An angler turns a star wheel to set a reel's drag and should feel and hear each step. The setting must not creep.

- The part turns with a shaft 8 mm in diameter with two flats 6 mm across.
- It lies between the end of a 10 mm sleeve and a stack of disc springs, 16 mm outside and 8.2 mm inside, which press on it with up to 930 N.
- The star's hub, of glass-filled nylon, surrounds it: a 21 mm bore with 30 evenly spaced round ribs, 1.1 mm in diameter, whose crests lie 10.0 mm from the shaft's axis. The hub also moves about 2 mm along the shaft.
- Many thousands of clicks, in splash.
- Yearly need: 200,000.

The part has two jobs: a washer under the spring stack, and a spring that snaps over the ribs. One blank of 0.38 mm stainless spring strip does both.

The middle is a 14 mm disc with a flatted hole, so it turns with the shaft and carries the 930 N straight through to the sleeve. A curved arm 0.9 mm wide runs part of the way round it at 8.5 to 9.4 mm radius, outside the disc springs. Its round nose reaches 10.2 mm, so each rib pushes it in by 0.2 mm.

The arm is free over 70°. By curved-beam bending, 0.2 mm takes about 2.7 N, and 2.7 × 8.95 × sin 70° = 23 N·mm on the 0.38 × 0.9 mm section gives about 450 MPa. That is roughly half the yield strength of full-hard 301, which leaves room for repeated clicking.

A longer arm would be softer, but it would jam when the drag is tightened. The ribs then push the nose toward the arm's root as well as inward, and that opens the arc: on an arm free over 195° the nose moves inward by (1.58 F − 1.93 T) × R³/EI, where F is the inward push and T the sideways one. A rib first meets a nose that reaches 10.3 mm 42° off the radius, so with a friction of 0.2 T is 1.33 F and the bracket comes to −0.98 F: such a nose digs in between the ribs instead of snapping over them.

Hence the 70°, and a nose that reaches only 10.2 mm, so that a rib first meets it 34° off the radius. Nylon can rub on dry steel with a friction of 0.4; T is then 1.48 F and the bracket 0.45 F − 0.22 × 1.48 F = +0.12 F. The ribs touch the nose 1.1 mm outside the arm's middle line, which takes off another 0.08 T, or 0.12 F, and 0.5 mm past the nose's middle, which gives back 0.03 F. That leaves 0.03 F: the nose still gives way dry, but only just. So the ribs get a smear of grease at assembly; with a friction of 0.2, T is 1.01 F and 0.18 F is left.

The model, in FreeCAD:

```python
"""Click washer."""

import math

import FreeCAD as App
import Part
from FreeCAD import Vector

DRIVE_D = 8
DRIVE_FLATS = 6
KEY_PLAY = 0.1
CLICK_T = 0.38
SHIM = (14, 8.1, 0.5)
STAR_BORE = 21


def two_flats(d, flats, thickness, play=KEY_PLAY):
    width = flats + play
    flat_sides = Part.makeBox(2 * d, width, thickness, Vector(-d, -width / 2, 0))
    return Part.makeCylinder((d + play) / 2, thickness).common(flat_sides)


def sector(r0, r1, start, end, thickness):
    def at(r, angle):
        a = math.radians(angle)
        return Vector(r * math.cos(a), r * math.sin(a), 0)

    middle = (start + end) / 2
    outline = Part.Wire([
        Part.LineSegment(at(r0, start), at(r1, start)).toShape(),
        Part.Arc(at(r1, start), at(r1, middle), at(r1, end)).toShape(),
        Part.LineSegment(at(r1, end), at(r0, end)).toShape(),
        Part.Arc(at(r0, end), at(r0, middle), at(r0, start)).toShape(),
    ])
    return Part.Face(outline).extrude(Vector(0, 0, thickness))


nose = Part.makeCylinder(0.84, CLICK_T, Vector(STAR_BORE / 2 - 1.14, 0, 0))

result = (
    Part.makeCylinder(SHIM[0] / 2, CLICK_T)
    .fuse(sector(6, 9.4, -95, -70, CLICK_T))
    .fuse(sector(8.5, 9.4, -95, 5, CLICK_T))  # the spring arm, short so that it doesn't jam; each rib of the star pushes its nose 0.2 inward
    .fuse(nose)
    .cut(two_flats(DRIVE_D, DRIVE_FLATS, CLICK_T))
    .removeSplitter()
)
Part.show(result)
```
